A small servo's case is a stack clamped by four long screws. This part is its middle layer, and it must also carry away the motor's heat, 1.2 W in a lasting stall at 8.4 V. Measure from the centre of the plan, with z = 0 at the lower face.
- The layers above and below are 36 x 15 mm with R1 corners, 10.5 mm apart.
- Screws of 1.6 mm pass at x ±16.1, y ±5.6. Both neighbours have lips 0.9 mm high that enter this part, from 2.05 to 2.85 mm round each screw axis.
- The motor, 12 mm across, stands at x −8.2 through the full height and is bonded in.
- A sensor 9.5 mm square sits at x 6.4.
- A lead leaves through the +x end, in an opening 4.6 mm wide and 1.4 mm high from z = 0.
- The outside is visible and meets dew. Yearly need: 20,000.

Heat decides for aluminium, and everything but the lead's opening runs straight through. One hollow 6063 extrusion therefore serves, sawn and faced to 10.5 mm. Apart from the end faces, only the notch is milled, and anodising protects the surface.

The walls are 1.2 mm. Beside the motor they become two cradles, 6 mm long and curved to 12.4 mm across, which leaves 0.2 mm for a heat-conducting bond and 1.3 mm of metal at the thinnest point.

Each screw runs in a 1.9 mm port with 0.95 mm of metal to the outside. A 1.1 mm slit opens every port to the inside, so the die has one connected core and no thin separate pins. The ports are rounded to 1.9 mm about the screws, which leaves the neighbours' lips 0.15 mm of play.

CAD program (OpenSCAD, mm):

```openscad
// Middle band.

$fn = 96;

LENGTH = 36;
WIDTH = 15;
CORNER_R = 1;
BAND_H = 10.5;
WALL = 1.2;
SCREW_X = 16.1;  // case screws
SCREW_Y = 5.6;
SCREW_HOLE_D = 1.9;
PORT_R = 1.9;  // screw ports and motor cradles of the band
PORT_SLIT = 1.1;
CRADLE_PLAY = 0.2;
CRADLE_L = 6;
CRADLE_FILLET = 0.3;

FINE = 0.3;  // gear modules
COARSE = 0.4;
MOTOR_PINION = 8;  // teeth
FIRST_WHEEL = 36;
THIRD_PINION = 10;
OUTPUT_WHEEL = 30;
OUTPUT_X = 6.4;
MIDDLE_X = OUTPUT_X - COARSE * (THIRD_PINION + OUTPUT_WHEEL) / 2;
MOTOR_X = MIDDLE_X - FINE * (MOTOR_PINION + FIRST_WHEEL) / 2;
MOTOR_D = 12;
NOTCH_W = 4.6;
NOTCH_H = 2.8;
SCREWS = [for (sx = [-1, 1], sy = [-1, 1]) [sx * SCREW_X, sy * SCREW_Y]];

module rounded_rectangle(length, width, radius) {
    offset(r = radius)
        square([length - 2 * radius, width - 2 * radius], center = true);
}

// The four corners of the case, each rounded about its screw.
module corner_blocks(radius) {
    for (sx = [-1, 1], sy = [-1, 1])
        translate([sx * (SCREW_X - radius + 5), sy * (SCREW_Y - radius + 5)])
            rounded_rectangle(10, 10, radius);
}

// The room within the walls and between the four screw corners.
module inside(wall, corner_r) {
    difference() {
        square([LENGTH - 2 * wall, WIDTH - 2 * wall], center = true);
        corner_blocks(corner_r);
    }
}

// The room with the motor cradles, its corners still sharp.
module motor_room() {
    difference() {
        inside(WALL, PORT_R);
        for (sy = [-1, 1])
            translate([MOTOR_X, sy * WIDTH / 2])
                square([CRADLE_L, 4 * WALL], center = true);
    }
    translate([MOTOR_X, 0])
        circle(r = MOTOR_D / 2 + CRADLE_PLAY);
}

module bore() {
    // round the tips of the cradles, then the corners of the room
    offset(r = CRADLE_FILLET) offset(delta = -CRADLE_FILLET)
        offset(r = -CRADLE_FILLET) offset(delta = CRADLE_FILLET)
            motor_room();
    for (p = SCREWS)
        translate(p) {
            circle(d = SCREW_HOLE_D);
            rotate((p.x > 0 ? 135 : 45) * (p.y > 0 ? -1 : 1))
                translate([0, -PORT_SLIT / 2])
                    square([PORT_R + PORT_SLIT, PORT_SLIT]);
        }
}

module band_section() {
    difference() {
        rounded_rectangle(LENGTH, WIDTH, CORNER_R);
        bore();
    }
}

difference() {
    linear_extrude(BAND_H)
        band_section();
    translate([LENGTH / 2, 0, 0])  // upper half of the lead's notch
        cube([4 * WALL, NOTCH_W, NOTCH_H], center = true);
}
```
